The spring unit that helps a robot lift its arm pulls on a single pin, which stands out from the robot's frame. Design that pin.

Distances in mm from the face of the frame's boss, outward:
- Frame: ductile-iron boss, 70 across, with a bore of 40, 58 deep
- Seal lip of 45 bore, running between 2 and 10
- Roller bearing 35 × 72 × 23, from 16.5 to 39.5, slid on and clamped by a locknut M30 × 1.5, 7 wide
- A cap closes the eye at 53
- Pull: up to 13.3 kN at the bearing's middle, its direction swinging as the arm moves
- The pin must never rock in its bore
- Yearly need: 400

The pin is a cantilever. 13.3 kN acts 28 mm from the boss, so the 40 mm section at its mouth bends with 372 N m, or 59 MPa. That is modest for 42CrMo4; holding the pin still is harder.

A pull that swings round would lift a light fit off one side of the bore and wear it. The pin is therefore 0.06 mm over the bore and sits 56 mm deep.

Outside, a 45 mm collar does three jobs: it stops the pin at the boss, gives the seal its land and ends as the bearing's shoulder at 16.5. The bearing seat is 0.02 under 35, so the ring slides on. A relief of 27.5 lets the thread run out and the nut reach the ring.

All diameters lie on one axis, so it is turned from bar, threaded and ground.

The model, in CadQuery:

```python
"""Balancer pin."""

import cadquery as cq

LEAD_IN = 0.8
G6 = 0.02  # a seat is so much under the bore of a ring that slides on and is clamped
BALANCER_Y = -260
BALANCER_BOSS_FACE = 232
BALANCER_PIN_SEAT = 40
BALANCER_PIN_GRIP = 0.06  # the pin is so much over its hole, so that the balancer's pull never lifts it from its seat
FOOT_BEARING_BORE, FOOT_BEARING_WIDTH = 35, 23
FOOT_NUT_BORE, FOOT_NUT_WIDTH = 30, 7

PIN_START = -56
RELIEF = FOOT_NUT_BORE - 2.5
THREAD_LEAD_IN = 0.2 * (FOOT_NUT_BORE - RELIEF)  # 0.4 of the step up from the relief

shoulder = -BALANCER_Y - FOOT_BEARING_WIDTH / 2 - BALANCER_BOSS_FACE
end = shoulder + FOOT_BEARING_WIDTH


def journal(diameter, start, stop):
    """A plain length of the pin between two levels."""
    return cq.Workplane("XY", origin=(0, 0, start)).circle(diameter / 2).extrude(stop - start)


# Seat in the balancer
pin = journal(BALANCER_PIN_SEAT + BALANCER_PIN_GRIP, PIN_START, 0).faces("<Z").edges().chamfer(LEAD_IN)

# Shoulder, bearing seat, relief and thread
collar = journal(FOOT_BEARING_BORE + 10, 0, shoulder).edges("%CIRCLE").chamfer(LEAD_IN)
seat = journal(FOOT_BEARING_BORE - G6, shoulder, end - 1.5).faces(">Z").edges().chamfer(LEAD_IN)
relief = journal(RELIEF, end - 1.5, end + 1.5)
thread = (
    journal(FOOT_NUT_BORE, end + 1.5, end + FOOT_NUT_WIDTH + 0.5)
    .faces(">Z").edges().chamfer(LEAD_IN)
    .faces("<Z").edges().chamfer(THREAD_LEAD_IN)
)

result = pin.union(collar).union(seat).union(relief).union(thread)
```
